This part carries a rotary table's worm shaft and, turned 60° by hand, drops the worm 4 mm out of mesh. It works in a 37 mm housing bore. Stations in mm run from the worm's middle toward the handwheel.

The shaft's 14.98 journal lies 3.46 in front of the bore's axis and 2 above it. Thrust bearings, 28 across, bear at 34 and 139. The bore's mouth is at 120; a ring bolted there stands 0.3 off it on jack screws, set so that the part has no end float. The ring has a recess 40.5 across and 2.7 deep, with its floor at 123, then a 37 hole to 130, and must hold the part endwise. A collar with a 28 bore fits from 130.5 to 139. At 109 a lock screw presses from the front, and a stop from below meets the part 12.5 behind the bore's axis and 11 under it. Oil enters from the front at 87, for shaft and worm. Worm thrust is 890 N. Yearly need: 1,500.

The two axes are 4 mm apart, so this is an eccentric sleeve: swung from 30 degrees above level to 30 below, it lowers the shaft by 4 mm. I turn it from cast iron bar, which runs well on oiled steel, and bore it off centre. The reamed 15 mm bore is the shaft's bearing, and the thinnest wall beside it is 5.5 mm.

The outside is 36.96 mm. A lip, 40 mm across and 3 mm thick, takes thrust both ways between housing and ring. Beyond the ring a 27.96 mm nose, concentric with the shaft, carries the collar.

At station 109 a groove with a 36 mm floor takes the lock screw's tip, so any bruise stays below the running face. A flat 11 mm below the axis meets the stop. Oil arrives in a ring groove at 87; from there a 5 mm hole feeds the bore and a shallow channel runs to the worm's end.

CAD program (CadQuery, mm):

```python
"""Carrier."""

from math import cos, radians, sin
import cadquery as cq

RUN = 0.04
EDGE = 0.5
ECC, ECC_ANGLE = 4, 30  # the shaft's offset in the carrier
OFFSET = (ECC * cos(radians(ECC_ANGLE)), ECC * sin(radians(ECC_ANGLE)))
BOSS_S = 120
LOCK_S = 109
OILER_S = 87
OIL_WAY = 5
STOP_FLAT = 11
STOP_W = 8
SHAFT_D = 15
COLLAR_S = (26, 30)
THRUST_T = 4
CARRIER_D, CARRIER_S, LIP_D, LIP_T, NOSE_D, NOSE_S = 37, COLLAR_S[1] + THRUST_T, 40, 3, 28, 139
OIL_RING_D, OIL_RING_W, LOCK_SEAT_D = 34, 6, 36
RETAINER_T = 10
SWITCH_S = BOSS_S + RETAINER_T + EDGE


def grooved(body, grooves):
    """Cuts (floor diameter, top diameter, from, to) grooves."""
    for floor, top, z0, z1 in grooves:
        ring = cq.Workplane("XY", origin=(0, 0, z0)).circle(top / 2).circle(floor / 2).extrude(z1 - z0)
        body = body.cut(ring)
    return body


CARRIER_GROOVES = [(OIL_RING_D, CARRIER_D, OILER_S - OIL_RING_W / 2, OILER_S + OIL_RING_W / 2),
                   (LOCK_SEAT_D, CARRIER_D, LOCK_S - STOP_W / 2, LOCK_S + STOP_W / 2),  # the lock screw bears below the running face
                   (CARRIER_D - 1, CARRIER_D, BOSS_S - 2, BOSS_S)]

carrier = (
    cq.Workplane("XY", origin=(0, 0, CARRIER_S))
    .circle((CARRIER_D - RUN) / 2).extrude(BOSS_S - CARRIER_S)
    .faces("<Z").edges().chamfer(EDGE)
    .faces(">Z").workplane().circle(LIP_D / 2).extrude(LIP_T)
    .faces(">Z").workplane().circle((CARRIER_D - 0.2) / 2).extrude(SWITCH_S - BOSS_S - LIP_T)
)
carrier = grooved(carrier, CARRIER_GROOVES)

nose = cq.Workplane("XY", origin=(*OFFSET, SWITCH_S)).circle((NOSE_D - RUN) / 2).extrude(NOSE_S - SWITCH_S)
shaft_bore = cq.Workplane("XY", origin=(*OFFSET, 0)).circle(SHAFT_D / 2).extrude(NOSE_S + 1)
carrier = carrier.union(nose).cut(shaft_bore)

# the flat that meets the mesh stop
flat = cq.Workplane("XY", origin=(0, -STOP_FLAT - CARRIER_D / 2, LOCK_S)).box(CARRIER_D, CARRIER_D, STOP_W)
carrier = carrier.cut(flat)

oil_way = (
    cq.Workplane(cq.Plane(origin=(*OFFSET, OILER_S), xDir=(0, 0, 1), normal=(*OFFSET, 0)))
    .circle(OIL_WAY / 2).extrude(CARRIER_D / 2 - ECC)
)
carrier = carrier.cut(oil_way)

# oil channel to the worm's bath
channel = (
    cq.Workplane("YZ", origin=(OIL_RING_D / 2, 0, CARRIER_S))
    .slot2D(2 * (OILER_S - CARRIER_S) + OIL_WAY, OIL_WAY, 90)
    .extrude(OIL_WAY)
)
carrier = carrier.cut(channel)

result = carrier
```
